This is the hinge-side wall of a floor-standing control console, 500 mm wide. Coordinates are back from the front wall's face and up from the floor.

- The console's floor sheet starts at 50 up. The back wall's face is at 313.
- The front wall rises to (0, 780), slopes out to (-30, 815) and goes up to (-30, 855).
- From there this wall's edge rises at 20° for 322, to a level strip at 965 that joins the back wall. The lid lies 4 above this slope, on foam tape squeezed from 6 to 4.
- Front, back and floor sheets end against this wall's inner face, 248 from the console's middle.
- Two M4 screws hold the lid's rim from outside, 40 and 280 up the slope and 12 below it.
- Two hinges, at 175 and 655, carry a 6 kg door.
- Grinding dust must stay out. 20 a year.

The front and back sheets already bring the folds that stiffen the case. This wall can stay flat, so it costs one laser cut and no bending. I use 2 mm DC01, which fills the space from 248 to the console's outer face at 250.

The outline follows the neighbouring sheets' outer faces, so a weld along the edge closes each joint with them against dust. On the slope, the lid's foam does. The outline's corners are rounded by 4 mm at the back's top edge and under the nose, and by 2 mm in the hollow at 780, to match the folds behind them.

A 2 mm sheet would hold fewer than three turns of an M4 thread, too few for a lid that is taken off for service. Two 6 mm holes therefore take blind rivet nuts. The hinges are welded on and need no holes. The door's weight, 59 N, pulls down along the sheet. With the door shut, its middle is some 250 to the side of the hinges, which are 480 apart, so it also presses the upper hinge inward and pulls the lower one outward with 59 x 250 / 480 = 31 N each. The front wall, welded on right beside the hinges, takes that in its own plane.

The part in build123d (millimetres):

```python
"""Console near side."""

import math
from build123d import *

DESK_D = 313
DESK_T = 2
DESK_R = 2
PLINTH_H = 50
NOSE, NOSE_Z, SLOPE, SLOPE_L = 30, (780, 815, 855), 20, 322
RIDGE_X, DESK_H = SLOPE_L * math.cos(math.radians(SLOPE)) - NOSE, NOSE_Z[2] + SLOPE_L * math.sin(math.radians(SLOPE))
LID_SCREWS = (40, 280)
LID_SCREW_DOWN = 12
RIVET_HOLE = 6


def outline(corners):
    """A polygon through corners (u, v) or (u, v, radius)."""
    points = [c[:2] for c in corners]
    clockwise = sum(a[0] * b[1] - a[1] * b[0] for a, b in zip(points, points[1:] + points[:1])) < 0
    with BuildSketch() as sketch:
        Polygon(*(points[::-1] if clockwise else points), align=None)
        for u, v, radius in (c for c in corners if len(c) == 3):
            fillet(sketch.vertices().sort_by_distance((u, v, 0))[0], radius)
    return sketch.sketch


with BuildPart() as side:
    extrude(outline([(0, PLINTH_H), (DESK_D, PLINTH_H), (DESK_D, DESK_H, DESK_R + DESK_T), (RIDGE_X, DESK_H), (-NOSE, NOSE_Z[2]),
                     (-NOSE, NOSE_Z[1], DESK_R + DESK_T), (0, NOSE_Z[0], DESK_R)]), amount=DESK_T / 2, both=True)
    with Locations(Pos(-NOSE, NOSE_Z[2]) * Rot(0, 0, SLOPE)):
        with Locations(*[(u, -LID_SCREW_DOWN) for u in LID_SCREWS]):
            Hole(RIVET_HOLE / 2)

result = side.part
```
